- One of two parallel beams that reach forward from a robot's carriage and carry two sliding arms between them.
- Datum: front edge of the carriage plate. The beam sits on the plate for 242 mm behind it and reaches 860 mm ahead.
- Plate: 12.7 mm thick, screwed up from below.
- Inner face: a size 15 guide rail, 760 mm long, at 40 mm height, with 13 M4 screws at 60 mm pitch; it starts 83 mm ahead of the datum.
- Outer face: the 45 mm high flange of a sheet cable tray, its lower edge 20 mm above the plate.
- Front end: a 12.7 mm tie plate.
- This beam's share of load: 90 N at 760 mm and 70 N at 320 mm, downward.
- 300 a year.

The load bends the beam downward, so I put metal at the top and bottom: a hollow section 40 x 80 mm with 8 mm flanges. Its second moment is about 1.09 million mm4. At 760 mm it sinks about 0.2 mm, so stiffness is ample at this weight.

The walls differ by what screws into them. The rail side is 6 mm, for the M4 rail threads; the tray side is 4 mm where the tray lies. The 8 mm flanges take M8 threads from the carriage plate below and M4 threads in the front end for the tie plate.

A sunk panel on the outside, 3 mm deep and 47 mm high, locates the tray's flange.

All this is one constant section, so 6063-T6 is extruded, sawn to 1,102 mm and drilled in a jig, which holds the rail's pitch over its length. Powder coat finishes it, with the rail's seat, the faces that meet the two plates and all threads masked: the coat would clog the threads, and creep under the rail and the plates until the screws slacken.

The model, in OpenSCAD:

```openscad
/*
Far beam. Its origin is its middle: x points to the rail's side, y up and z forward; the plate's front edge lies at z = -309.

Seats and screws are placed from a point on top of the plate, 152 mm behind that edge, with y backward and z up.
*/

$fn = 96;

UP = [0, 0, 1];
RIGHT = [1, 0, 0];
LEFT = [-1, 0, 0];
BACK = [0, 1, 0];
PITCH_M4 = 0.7;

SHEET = 1.9;
PLATE = 12.7;
G15_PITCH = 60;
G15_HOLES = 13;
G15_SEAT = 4.5;
FAR = -105;
CROSS_W = 40;
CROSS_H = 80;
CROSS_Y = [-1012, 90];
CROSS_RECESS = [-20, 27, 3];  // low, high, depth
CROSS_FLANGE = 8;
CROSS_SKIN = 4;
CROSS_WEB = 6;
CROSS_X = FAR - CROSS_W / 2;
KICK_RAIL_Y = -615;
KICK_TRAY_Y = (-920 + 80) / 2;
KICK_TRAY_X = FAR - CROSS_W + CROSS_RECESS[2];
FAR_BEAM_AT = [CROSS_X, (CROSS_Y[0] + CROSS_Y[1]) / 2, CROSS_H / 2];
THROUGH = 6;  // through threads run this far past the screws' tips

function row(middle, pitch, count) =
    [for (k = [0 : count - 1]) middle + pitch * (k - (count - 1) / 2)];

// Points where the heads bear
CROSS_SCREWS = [for (y = [-135, -100, 5, 35]) [CROSS_X, y, -PLATE]];
KICK_RAIL_SCREWS = [for (y = row(KICK_RAIL_Y, G15_PITCH, G15_HOLES)) [FAR + G15_SEAT, y, CROSS_H / 2]];
TIE_SCREWS = [for (z = row(CROSS_H / 2, CROSS_H - CROSS_FLANGE, 2)) [CROSS_X, CROSS_Y[0] - PLATE, z]];
KICK_TRAY_SCREWS = [for (y = row(KICK_TRAY_Y, 300, 4)) [KICK_TRAY_X - SHEET, y, 56]];

function unit(v) = v / norm(v);

// Arc that rounds corner c between its neighbours a and b
function arc(a, c, b, r) =
    let (
        u = unit(a - c),
        v = unit(b - c),
        half = acos(u * v) / 2,
        middle = c + unit(u + v) * r / sin(half),
        start = c + u * r / tan(half) - middle,
        from = atan2(start[1], start[0]),
        sweep = sign(cross(-u, v)) * (180 - 2 * half),
        steps = ceil($fn * abs(sweep) / 360)
    )
    [for (k = [0 : steps]) middle + r * [cos(from + sweep * k / steps), sin(from + sweep * k / steps)]];

// A polygon; the third number rounds that corner.
module outline(corners) {
    n = len(corners);
    xy = [for (c = corners) [c[0], c[1]]];
    polygon([for (i = [0 : n - 1])
        each arc(xy[(i + n - 1) % n], xy[i], xy[(i + 1) % n], corners[i][2])]);
}

// A rectangle, by its limits
module span(x0, x1, y0, y1, radius) {
    outline([[x0, y0, radius], [x1, y0, radius], [x1, y1, radius], [x0, y1, radius]]);
}

module bore(d, depth, way, starts) {
    for (start = starts)
        translate(start)
            rotate([0, acos(way[2]), atan2(way[1], way[0])])
                cylinder(d = d, h = depth);
}

// Blind threads run two pitches past the screws' tips, and the core hole two pitches further.
module tap_blind(d, length, pitch, way, heads) {
    bore(d, length + 2 * pitch, way, heads);
    bore(d - pitch, length + 4 * pitch, way, heads);
}

// The crosswise extrusion, with the sunk panel at -x
module cross_beam_section() {
    low = CROSS_RECESS[0];
    high = CROSS_RECESS[1];
    depth = CROSS_RECESS[2];
    half = CROSS_W / 2;
    difference() {
        outline([
            [half, -CROSS_H / 2, 1],
            [-half, -CROSS_H / 2, 3],
            [-half, low - 2, 1],
            [depth - half, low, 1],
            [depth - half, high, 1],
            [-half, high + 2, 1],
            [-half, CROSS_H / 2, 3],
            [half, CROSS_H / 2, 1]
        ]);
        span(depth + CROSS_SKIN - half, half - CROSS_WEB,
             CROSS_FLANGE - CROSS_H / 2, CROSS_H / 2 - CROSS_FLANGE, 2);
    }
}

difference() {
    linear_extrude(height = CROSS_Y[1] - CROSS_Y[0], center = true)
        cross_beam_section();
    rotate([-90, 0, 0]) translate(-FAR_BEAM_AT) {
        bore(8, 25 + THROUGH, UP, CROSS_SCREWS);
        bore(4, 12 + THROUGH, LEFT, KICK_RAIL_SCREWS);
        bore(4, 8 + THROUGH, RIGHT, KICK_TRAY_SCREWS);
        tap_blind(4, 20, PITCH_M4, BACK, TIE_SCREWS);
    }
}
```
